Design the pinion that climbs a fixed rack and so lifts the arm of a radial drill. It turns on a fixed steel axle of 11.95 mm, driven by a bronze worm wheel beside it.

Positions along the axle count from the middle of the rack:

- Rack: 28 mm wide, module 2, 20 degrees. Its teeth slant 5 degrees, falling toward the arm's tip, and their tips pass 12.95 mm from the axle's centre.
- Worm wheel: 22 teeth, 16 mm wide, centred 22.5 mm away from the tip, with a hexagon bore of 21 mm across flats.
- Gear box: its cheeks stand at 31.6 mm on the wheel's side and 15.6 mm on the other.

One turn of the one-start worm should lift the arm 4 mm. The rack's load is 2400 N, held for hours and moved slowly by hand. Oil is dripped on daily, but iron dust gets in. 200 a year.

The 4 mm lift fixes the tooth count: 22 x 4 = 88 mm a turn, which is 14 teeth at a slanted pitch of 6.31 mm. Fourteen teeth would be undercut at 20 degrees, so they are shifted outward by 0.45 of the module. That also leaves 5.5 mm of steel between tooth root and bore.

I hob them 29 mm wide, to cover the rack, in 16MnCr5. The teeth are case-hardened against the dust; the core stays tough.

The bore is 14 mm and takes two bronze bushes, 12 x 14 x 20 mm, one at each end. The rack pushes with about 2550 N, 5.5 mm from the middle of the bush under the teeth and 21.5 mm from that of the other. The near one so takes 2550 x 21.5 / 27 = 2030 N, or 2030 / (20 x 12) = 8.5 MPa, which bronze bears easily at this slow turning. The worm's push falls almost wholly on the other.

The wheel is pressed on a hexagon of 21.05 mm. It carries 2400 N x 14 mm = 34 N m, and leaves 3.5 mm of wall over the bush with no keyway to cut it. Its corners measure 24.3 mm, inside the 24.9 mm root circle, so the hob runs out freely. Both ends stand 1 mm proud of teeth and wheel, and only they touch the cheeks, with 0.2 mm of play in all.

CAD program (FreeCAD, mm):

```python
"""Lift pinion. Origin in the middle of its teeth; the wheel is pressed onto its hexagon."""

import FreeCAD as App
import Part
from FreeCAD import Vector
from math import acos, atan2, cos, degrees, pi, radians, sin, sqrt, tan

Z = Vector(0, 0, 1)
MODULE, PRESSURE_ANGLE, BACKLASH = 2, 20, 0.15  # gears and racks
LIFT_TEETH, LIFT_SHIFT, LIFT_HELIX, LIFT_PINION_W = 14, 0.45, 5, 29
LIFT_WHEEL_W = 16
LIFT_HEXAGON = 21
HEXAGON_GRIP = 0.05
LIFT_BUSH_D = 14
LIFT_HUB_D = 24.5
LIFT_HUB_X = (-LIFT_PINION_W / 2 - LIFT_WHEEL_W - 1, LIFT_PINION_W / 2 + 1)
LIFT_PITCH = pi * MODULE / cos(radians(LIFT_HELIX))
LIFT_PINION_R = LIFT_TEETH * LIFT_PITCH / (2 * pi)


def polar(r, angle, z=0):
    return Vector(r * cos(radians(angle)), r * sin(radians(angle)), z)


def hexagon(flats, z0, z1):
    points = [polar(flats / sqrt(3), 60 * k, z0) for k in range(6)]
    return Part.Face(Part.makePolygon(points + points[:1])).extrude(Z * (z1 - z0))


def gear_outline(teeth, shift=0, helix=0, module=MODULE):
    """Involute teeth, one of them centred on +x."""
    pitch_r = module * teeth / 2 / cos(radians(helix))
    pressure = atan2(tan(radians(PRESSURE_ANGLE)), cos(radians(helix)))
    base_r, tip_r, root_r = pitch_r * cos(pressure), pitch_r + module * (1 + shift), pitch_r - module * (1.25 - shift)
    half = pi / 2 / teeth + (shift * module * tan(pressure) - BACKLASH / 2) / pitch_r + tan(pressure) - pressure
    start_r = max(base_r, root_r)
    radii = [start_r + (tip_r - start_r) * (k / 4) ** 1.5 for k in range(5)]
    flank = [(r, degrees(half - tan(acos(min(1, base_r / r))) + acos(min(1, base_r / r)))) for r in radii]
    step, foot = 360 / teeth, flank[0][1]
    tooth = []
    for side in (-1, 1):
        curve = Part.BSplineCurve()
        curve.interpolate([polar(r, side * a) for r, a in flank])
        tooth.append(curve.toShape())
        if root_r < start_r:
            tooth.append(Part.makeLine(polar(root_r, side * foot), polar(start_r, side * foot)))
    tooth.append(Part.Arc(*[polar(tip_r, side * flank[-1][1]) for side in (-1, 0, 1)]).toShape())
    tooth.append(Part.Arc(*[polar(root_r, a) for a in (foot, step / 2, step - foot)]).toShape())
    edges = [edge.rotated(Vector(), Z, k * step) for k in range(teeth) for edge in tooth]
    return Part.Wire(Part.sortEdges(edges)[0])


face, twist = LIFT_PINION_W / 2, degrees(LIFT_PINION_W * tan(radians(LIFT_HELIX)) / LIFT_PINION_R)

# The outline climbs a straight spine and turns with a helix
sweep = Part.BRepOffsetAPI.MakePipeShell(Part.Wire(Part.makeLine(Vector(), Z * LIFT_PINION_W)))
sweep.setAuxiliarySpine(Part.makeHelix(360 / twist * LIFT_PINION_W, LIFT_PINION_W, LIFT_PINION_R), True, 0)
sweep.add(gear_outline(LIFT_TEETH, LIFT_SHIFT, LIFT_HELIX))
sweep.build()
sweep.makeSolid()
pinion = sweep.shape()
pinion.Placement = App.Placement(Vector(0, 0, -face), App.Rotation(Z, -twist / 2))

hub = Part.makeCylinder(LIFT_HUB_D / 2, LIFT_HUB_X[1] - face, Vector(0, 0, face))
pinion = pinion.fuse(hub)
pinion = pinion.fuse(hexagon(LIFT_HEXAGON + HEXAGON_GRIP, LIFT_HUB_X[0], -face))
bore = Part.makeCylinder(LIFT_BUSH_D / 2, LIFT_HUB_X[1] - LIFT_HUB_X[0] + 2, Vector(0, 0, LIFT_HUB_X[0] - 1))

result = pinion.cut(bore)
Part.show(result)
```
